Two tapered roller bearings on a gearbox output shaft have to be clamped together, and the same part must give the shaft seal something to run on.

The shaft has an M35 × 1.5 male thread, 7.5 mm long with a 1 mm lead. The bearing's inner ring, 35 mm bore, lies above it. A pinion with a 44 mm hub is later pressed up against the part's lower face, 9 mm from the bearing. The lip seal is 50 × 65 × 8 mm and sits round the part. It keeps the gear grease in.

At peak the bearing pushes with about 5 kN along the axis. The shaft turns at 400 rpm, at times 600. It must be tightened from below before the pinion goes on, to a set preload. A ground spacer between the two inner rings fixes that preload, and the part clamps both rings firmly on it. The model below has only the nut; the spacer is a separate part. We need 300 each year.

One ring does both jobs. Its bore is threaded M35 × 1.5 and its outside is 50 mm, the seal's own size. At 9 mm high it fills the space between bearing and pinion, and the 8 mm seal runs within that height.

I turn it from 42CrMo4 tube, bought quenched and tempered, and grind the outside, because turning marks would wear the lip and pump grease. The lower outer edge has a 1 mm chamfer, so the lip slides on without being cut.

About 6.5 mm of thread engages. At 5 kN the shear is roughly 5,000 / (π × 34 × 6.5 × 0.5) = 14 MPa. To keep the rings firmly on the spacer, the nut must clamp harder than the bearing pushes. At 10 kN, twice the push, the shear is 29 MPa, still little for this steel.

On a dry thread nothing stops the ring working loose, and grease can creep out along it, inside the seal. So I degrease both threads and fit the ring with thread locker all round, which both locks and seals it. The locker cures before the gearbox is run.

Flats or slots would break the seal's track. The nut is turned instead by a pin spanner in four 3.5 mm holes, 4 mm deep, on a 43 mm circle in the lower face.

The part in build123d (millimetres):

```python
"""Bearing nut."""

import math
from build123d import *

EDGE = 0.5  # edge break and lead-in
OUT_BEARING, OUT_SEAL = (35, 62, 18), (50, 65, 8)  # bore, outside, width
NUT_THREAD = OUT_BEARING[0]  # fitted with thread locker, which also seals it
NUT_H = 9
NUT_LEAD = 1
SPANNER_PCD, SPANNER_D, SPANNER_DEPTH = 43, 3.5, 4


def polar(radius, angle):
    return radius * math.cos(math.radians(angle)), radius * math.sin(math.radians(angle))


def circle_of(pcd, count, first=0):
    return [polar(pcd / 2, first + k * 360 / count) for k in range(count)]


SPANNER_HOLES = circle_of(SPANNER_PCD, 4)


def at(origin, normal):
    """A place whose z points along normal: a hole there goes in against it."""
    return Plane(origin=origin, z_dir=normal).location


def down(points, z):
    return [at((x, y, z), (0, 0, -1)) for x, y in points]


def broken(corners):
    """An outline of (r, z) corners; a third number chamfers that corner."""
    points = []
    for k, (r, z, *size) in enumerate(corners):
        if not size:
            points.append((r, z))
            continue
        for r2, z2, *_ in (corners[k - 1], corners[(k + 1) % len(corners)]):
            share = size[0] / math.hypot(r2 - r, z2 - z)
            points.append((r + (r2 - r) * share, z + (z2 - z) * share))
    return points


def half_section(corners):
    with BuildSketch(Plane.XZ) as section:
        with BuildLine():
            Polyline(broken(corners), close=True)
        make_face()
    return section.sketch


def nut_section(bore):
    """Both chamfers of the bore end just outside the thread."""
    mouth = (NUT_THREAD - bore) / 2 + EDGE
    return [(bore / 2, 0, mouth), (OUT_SEAL[0] / 2, 0, NUT_LEAD), (OUT_SEAL[0] / 2, NUT_H, EDGE), (bore / 2, NUT_H, mouth)]


with BuildPart() as nut:
    revolve(half_section(nut_section(NUT_THREAD)))
    with Locations(down(SPANNER_HOLES, 0)):
        Hole(SPANNER_D / 2, SPANNER_DEPTH)

result = nut.part
```
